Each end of an upright valve barrel needs an airtight cap that a fitter can take out. Two per pump, 16,000 a year.

Let zero be the cap's inner face, with distances running outward. A rubber ring, 17.4 outside and 7 inside, presses on that face. The barrel's bore is 17.8 up to 3.0, where it steps out to 19, and it stays 19 up to 6.2. Further out lies a groove with a ramped inner flank, which holds an internal circlip. The cap must bear on the circlip at 7.9, and the clip covers everything beyond 16 across.

Signal air behind the cap pulses to 7 bar, which on 19 mm is 198 N outward. The air is filtered but damp, and the outside gets washed down.

At 16,000 a year a small two-plate mould is right, in glass-filled PP, provided the cap has no undercut. An ordinary O-ring groove would be one. So the cap has only a 16.6 spigot and an 18.8 flange, and the step in the barrel's bore forms the groove's other side.

A 16.5 × 1.5 O-ring sits on the spigot. The 19 mm bore leaves it 1.2, a 20% squeeze. The flange is 2.5 thick and starts at 5.4, which gives the ring 2.4 of length. It backs the ring with a gap of only 0.1 and carries the 198 N to the circlip. The spigot's nose tapers by 0.5 a side over 1.5, to lead the ring on.

A recess 11 across and 5 deep from outside keeps the moulding fairly even, with a 2.9 floor and sides of about 2.8 at the spigot and 3.9 at the flange. A 2 mm rib crosses it.

The model, in CadQuery:

```python
"""End cap."""

import cadquery as cq

SLEEVE_END = 33
MOUTH_D = 19
CLIP_Z = 42
BUMPER_T = 1.5
BUMPER_SQUEEZE = 0.3
BUMPER_Z, CAP_TOP = SLEEVE_END - BUMPER_SQUEEZE, CLIP_Z + 0.1  # the bumpers press the circlips to the far side of their grooves
END_CAP_H = CAP_TOP - BUMPER_Z - BUMPER_T
GLAND_DEPTH = 1.2


def turned(profile):
    """A (radius, height) profile revolved about Z."""
    return cq.Workplane("XZ").polyline(profile).close().revolve(360, (0, 0), (0, 1))


top, spigot = END_CAP_H, MOUTH_D / 2 - GLAND_DEPTH
pockets = cq.Sketch().circle(5.5).rect(12, 2, mode="s")

result = (
    turned([(0, 0), (spigot - 0.5, 0), (spigot, 1.5), (spigot, top - 2.5), (MOUTH_D / 2 - 0.1, top - 2.5), (MOUTH_D / 2 - 0.1, top), (0, top)])
    .copyWorkplane(cq.Workplane("XY", origin=(0, 0, top)))
    .placeSketch(pockets)
    .cutBlind(-5, taper=1)
)
```
